- Holds a drone's arm tube and lets it fold at the frame.
- Datum: hinge pin axis, 5 mm pin, between cheeks 22 mm apart, which end 8 mm outboard and 19 mm up.
- Tube: carbon, 25 mm outside; axis 5.5 mm above the pin, end 13 mm outboard. It must not turn.
- In flight the arm rises 4 degrees. A floor 7 mm below the pin, starting 7.9 mm inboard, stops it from rising further.
- A sprung 6 mm lock pin, 14.7 mm inboard and 10 mm up, slides level outward over the part and has 3.5 mm of spare run to take up play. Raising the arm must push it aside.
- The arm folds 90 degrees down, onto an upright face 7.9 mm inboard that reaches 17 mm below the pin.
- An 8 mm cable bundle passes over the lock pin into the tube, through a 10.5 mm bush.
- Load: 33 N m upward, 6 N m downward. Outdoors.
- 900 a year.

A short tail has to hold the arm's whole moment. It reaches 22 mm inboard, but its rounded heel leaves a lever of at most 14 mm, so 33 N m becomes at least 2.4 kN on the floor, and 3.0 kN if the flat bears evenly from 7.9 mm to there. I mill the part from 7075.

The tail is 21.7 mm wide and forked by an 11 mm slot for the cables. Its two prongs bear 45 to 58 MPa on the hinge pin. The top lies at 7 degrees to the lock pin's path, so 3.5 mm of run closes 0.43 mm of play. The heel has an 8 mm radius to cam the lock pin aside.

The sleeve behind the tube is wider than the gap between the cheeks, so it has to clear their ends. In flight the 4 degree tilt leans its rim inboard: a back face 9 mm outboard would bring the rim in to 7.99 mm, against cheeks that end at 8 mm. I start the back face at 9.3 mm, which leaves 0.3 mm.

The tube sits 38 mm deep in a 25.05 mm bore with a 1.5 mm wall. Two M3 screws pinch a sawn slit, and a 3 mm hole takes a spring pin that stops the tube from turning. The keel for the screws stays at the outer end only. Further in, the underside is cut flat at an angle that stands upright when folded, so it rests squarely on its stop.

The model, in build123d:

```python
"""Root sleeve, drawn with the tube level.

The origin is on the hinge pin's axis, x runs outboard along the tube and z is up. In flight the part is tilted 4 degrees,
outboard end up; BLOCK_FLOOR, LOCK_X and LOCK_Z are measured level and upright in that position.
"""

import math
from build123d import *

M3_CLEAR = 3.4
DIHEDRAL = 4
FOLD = 90
HINGE_PIN_D = 5
BLOCK_FLOOR = -7
LOCK_X = -14.7
LOCK_Z = 10
LOCK_D = 6
WEDGE = 7
TUBE_D = 25
CLAMP_BORE = 25.05
EAR_W, SLIT_W, SLIT_SAW_D = 11, 1.2, 40
DOWEL_D = 3
TUBE_Z = 5.5
SLEEVE_D, SLEEVE_BACK, SLEEVE_SEAT, SLEEVE_END = 28, 9.3, 13, 51  # tilted in flight, the back face clears the cheeks by 0.3 mm
SLEEVE_FILLET, SLEEVE_EAR, SLEEVE_EAR_X = 5, 22.5, 33
SLEEVE_SCREWS, SLEEVE_SCREW_DROP, SLEEVE_DOWEL_X = (39, 46.5), 18.6, 25
TAIL_W, TAIL_SLOT, TAIL_R, TAIL_RISE, TAIL_FILLET = 21.7, 11, 22, 14, 5
HEEL_R = 8  # the descending heel meets the lock pin at 71 degrees or more to the pin's path, and cams it aside even when dry
WAY_D = 10.5
WAY_Z = 10
TILT, TAIL_SLOPE, FOLDED = (math.radians(angle) for angle in (DIHEDRAL, WEDGE - DIHEDRAL, FOLD - DIHEDRAL))
TAIL_TOP = LOCK_Z * math.cos(TILT + TAIL_SLOPE) - LOCK_X * math.sin(TILT + TAIL_SLOPE) - LOCK_D / 2  # from the hinge pin, square to the wedge
MIN_Z = (Align.CENTER, Align.CENTER, Align.MIN)


def rounded_outline(corners):
    """A closed outline through (x, y, corner radius)."""
    with BuildSketch(mode=Mode.PRIVATE) as outline:
        with BuildLine():
            Polyline([c[:2] for c in corners], close=True)
        make_face()
        for x, y, radius in corners:
            if radius:
                fillet(outline.vertices().sort_by_distance((x, y, 0))[0], radius)
    return outline.sketch


def clamp_section(diameter, reach, blend):
    """A ring's outside with the keel for its pinch screws toward -y."""
    with BuildSketch(mode=Mode.PRIVATE) as section:
        Circle(diameter / 2)
        Rectangle(EAR_W, reach, align=(Align.CENTER, Align.MAX))
        fillet(section.vertices().filter_by(lambda v: abs(abs(v.X) - EAR_W / 2) < 0.01 and v.Y > 0.1 - reach), blend)
    return section.sketch


def saw_cut(start, end):
    """What the slitting saw sweeps between two of its centres."""
    with BuildSketch(mode=Mode.PRIVATE) as cut:
        middle = ((start[0] + end[0]) / 2, (start[1] + end[1]) / 2)
        SlotCenterPoint(middle, end, SLIT_SAW_D)
    return cut.sketch


SLIT_DEPTH = TUBE_D / 2 - 1 + SLIT_SAW_D / 2  # the saw's centre from the tube's axis
SLEEVE_SLIT = ((SLEEVE_END + 25, TUBE_Z - SLIT_DEPTH), (SLEEVE_EAR_X - 3, TUBE_Z - SLIT_DEPTH))

keel = lambda x: TUBE_Z - SLEEVE_D / 2 - (x - SLEEVE_BACK) / math.tan(FOLDED)  # upright once the arm is folded
wedge = lambda x: TAIL_TOP / math.cos(TAIL_SLOPE) + x * math.tan(TAIL_SLOPE)
heel = (BLOCK_FLOOR + TAIL_R * math.sin(TILT)) / math.cos(TILT)
belly = BLOCK_FLOOR / math.cos(TILT)
with BuildPart() as sleeve:
    with BuildSketch(Plane.YZ.offset(SLEEVE_BACK)):
        with Locations((0, TUBE_Z)):
            add(clamp_section(SLEEVE_D, SLEEVE_EAR, SLEEVE_FILLET))
    extrude(amount=SLEEVE_END - SLEEVE_BACK)
    # the keel stays only where the pinch screws are
    with BuildSketch(Plane.XZ):
        add(rounded_outline(((0, keel(0), 0), (0, -30, 0), (SLEEVE_EAR_X + 4, -30, 0), (SLEEVE_EAR_X, keel(SLEEVE_EAR_X), SLEEVE_FILLET))))
    extrude(amount=SLEEVE_D / 2, both=True, mode=Mode.SUBTRACT)
    # forked tail: its underside lies on the block's floor, its top under the lock pin
    with BuildSketch(Plane.XZ) as tail:
        add(rounded_outline(((-TAIL_R, heel, 0), (0, belly, 0), (SLEEVE_BACK, belly, 0), (SLEEVE_BACK, TAIL_RISE, 0), (1, TAIL_RISE, TAIL_FILLET),
                             (-7, wedge(-7), TAIL_FILLET), (-TAIL_R, wedge(-TAIL_R), 0))))
        Circle(TAIL_R, mode=Mode.INTERSECT)
        fillet(tail.vertices().sort_by_distance((-TAIL_R, heel, 0))[0], HEEL_R)
    extrude(amount=TAIL_W / 2, both=True)
    with Locations((SLEEVE_BACK, 0, 0)):
        Box(2 * TAIL_R, TAIL_SLOT, 2 * TAIL_R, align=(Align.MAX, Align.CENTER, Align.CENTER), mode=Mode.SUBTRACT)
    for diameter, start, z in ((CLAMP_BORE, SLEEVE_SEAT, TUBE_Z), (WAY_D, SLEEVE_BACK, WAY_Z)):
        with BuildSketch(Plane.YZ.offset(start)):
            with Locations((0, z)):
                Circle(diameter / 2)
        extrude(amount=SLEEVE_END, mode=Mode.SUBTRACT)
    with BuildSketch(Plane.XZ):
        Circle(HINGE_PIN_D / 2)
        with Locations([(x, TUBE_Z - SLEEVE_SCREW_DROP) for x in SLEEVE_SCREWS]):
            Circle(1.5)
    extrude(amount=TAIL_W, both=True, mode=Mode.SUBTRACT)
    with BuildSketch(Plane.XZ):
        with Locations([(x, TUBE_Z - SLEEVE_SCREW_DROP) for x in SLEEVE_SCREWS]):
            Circle(M3_CLEAR / 2)
    extrude(amount=EAR_W, mode=Mode.SUBTRACT)
    extrude(Plane.XZ * saw_cut(*SLEEVE_SLIT), amount=SLIT_W / 2, both=True, mode=Mode.SUBTRACT)
    with Locations((SLEEVE_DOWEL_X, 0, TUBE_Z)):
        Cylinder(DOWEL_D / 2, SLEEVE_D, align=MIN_Z, mode=Mode.SUBTRACT)

result = sleeve.part
```
